Needed: 4,000 a year of the cross-piece that joins a front leg to a rear leg on a shower stool. There is no low stretcher, so two of these, one on each side, resist front-to-back sway, up to 79 N m at each joint.

Origin at mid-length, on the joint axis; x runs along the piece, z up.
- Teak leg faces at x = ±124.5, 44 wide, with upright, round-ended mortises 44 x 10, 37 deep, and a 2 mm lead-in. Leg tops at z = 36.
- Pegs, 5.9 mm, in 6 mm holes cross each joint at x = ±136.5, z = ±11. These holes are drilled through leg and tenon together, in the clamps.
- Level spacers, 20 wide, lie at z = 36 from x = ±50 outwards and carry the seat.
- M6 seat bolts pass upwards on the centreline at x = ±100, each pulling 1,250 N on an 18 mm washer below.
- Corner-block screws, 4 mm, enter the inner face at x = ±79.5, z = 2.5 and 22.5, and reach 18 deep.

Nothing may hang lower than z = -90. Expect soap and water daily.

79 N m at each end calls for a deep tenon. I use the mortise's full depth: 43.8 x 9.8 mm, 36 mm long. Its section of about 2,720 mm³ sees 29 MPa at the shoulder. Through the two peg holes it stays under 40 MPa even if no load has been shed by then. Wet teak breaks at about 80 MPa.

The body is teak, 64 mm high and 22 mm thick. It runs from z = -28 to the leg tops at z = 36, so the shoulder is 14 mm above the tenon and 6 mm below it.

The bolt holes are 7 mm, which gives the wood room to move and leaves 7.5 mm on each side. The washer presses at 1,250 N / 216 mm² = 5.8 MPa.

Moulded strip is crosscut, tenoned lying flat on a router and drilled in a jig for the bolts and screws. The peg holes are in the model but wait until the piece is clamped in its legs: drilled apart, they would have to meet the legs' holes within the peg's 0.1 mm of play. A 2 mm root fillet clears the mortise's lead-in.

The model, in CadQuery:

```python
"""Side apron."""

from math import radians, tan
import cadquery as cq

SEAT_D = 345
EASE_R = 1
BASE_H, OVERHANG = 432, 4
LEG = 44
APRON_H, APRON_T = 47, 22
SIDE_APRON_H, SIDE_TENON = 64, (44, 10, 36)  # deeper, against racking from front to back
SIDE_TENON_DROP = 14  # wood of the leg above that mortise
PLAY = 0.2
ROOT_R = 2
PEG_HOLE = 6
SIDE_PEG_INSET, SIDE_PEG_PITCH = 12, 22  # two pegs in each side tenon
BOLT_Y = 100
BOLT_HOLE = 7
SCREW_L = 30
PILOT = 2.8
SCREW_AT, SCREW_GRIP = 56, 12  # from the frame's corner, and block under the head
SCREW_PITCH = 20  # two in each end of a block, one above the other
LEG_Y = (SEAT_D - LEG) / 2 - OVERHANG
APRON_Z = BASE_H - APRON_H / 2
SHORT_L = 2 * LEG_Y - LEG
INNER_Y = LEG_Y - APRON_T / 2
SIDE_JOINT_Z = BASE_H - SIDE_TENON_DROP - SIDE_TENON[0] / 2
SIDE_APRON_RISE = BASE_H - SIDE_APRON_H / 2 - SIDE_JOINT_Z  # its middle over that of its tenons
BLOCK_PILOT_L = SCREW_L - SCREW_GRIP


def drilled(d, depth):
    """A blind hole down from z = 0, with the drill's point."""
    return (
        cq.Workplane("XZ")
        .polyline([(0, 0), (0, -depth - d / 2 / tan(radians(59))), (d / 2, -depth), (d / 2, 0)])
        .close()
        .revolve(360, (0, 0, 0), (0, 1, 0))
        .val()
    )


def pilots(x, z):
    """Where the block screws enter an apron's +y face."""
    return cq.Workplane("ZX", origin=(0, APRON_T / 2, z)).rarray(SCREW_PITCH, 2 * x, 2, 2)


def apron(length, height, size, rise=0):
    """Along x, the axis of its tenons."""
    wide, thick, long = size
    tenons = (
        cq.Workplane("YZ", origin=(-length / 2 - long, 0, 0))
        .slot2D(wide - PLAY, thick - PLAY, 90)
        .extrude(length + 2 * long)
    )
    roots = cq.selectors.BoxSelector(
        (-length / 2 - 1, -thick / 2, -wide / 2), (length / 2 + 1, thick / 2, wide / 2)
    )
    return (
        cq.Workplane("XY")
        .box(length, APRON_T, height)
        .edges("|X")
        .fillet(EASE_R)
        .translate((0, 0, rise))
        .union(tenons)
        .edges(roots)
        .fillet(ROOT_R)
    )


pilot = drilled(PILOT, BLOCK_PILOT_L)
pilot_holes = pilots(INNER_Y - SCREW_AT, APRON_Z - SIDE_JOINT_Z).eachpoint(
    lambda loc: pilot.moved(loc), useLocalCoordinates=True
)

result = (
    apron(SHORT_L, SIDE_APRON_H, SIDE_TENON, SIDE_APRON_RISE)
    .cut(pilot_holes)
    .copyWorkplane(cq.Workplane("XZ", origin=(0, -APRON_T / 2, 0)))
    .rarray(SHORT_L + 2 * SIDE_PEG_INSET, SIDE_PEG_PITCH, 2, 2)
    .hole(PEG_HOLE)
    .copyWorkplane(cq.Workplane("XY", origin=(0, 0, SIDE_APRON_RISE + SIDE_APRON_H / 2)))
    .pushPoints([(-BOLT_Y, 0), (BOLT_Y, 0)])
    .hole(BOLT_HOLE)
)
```
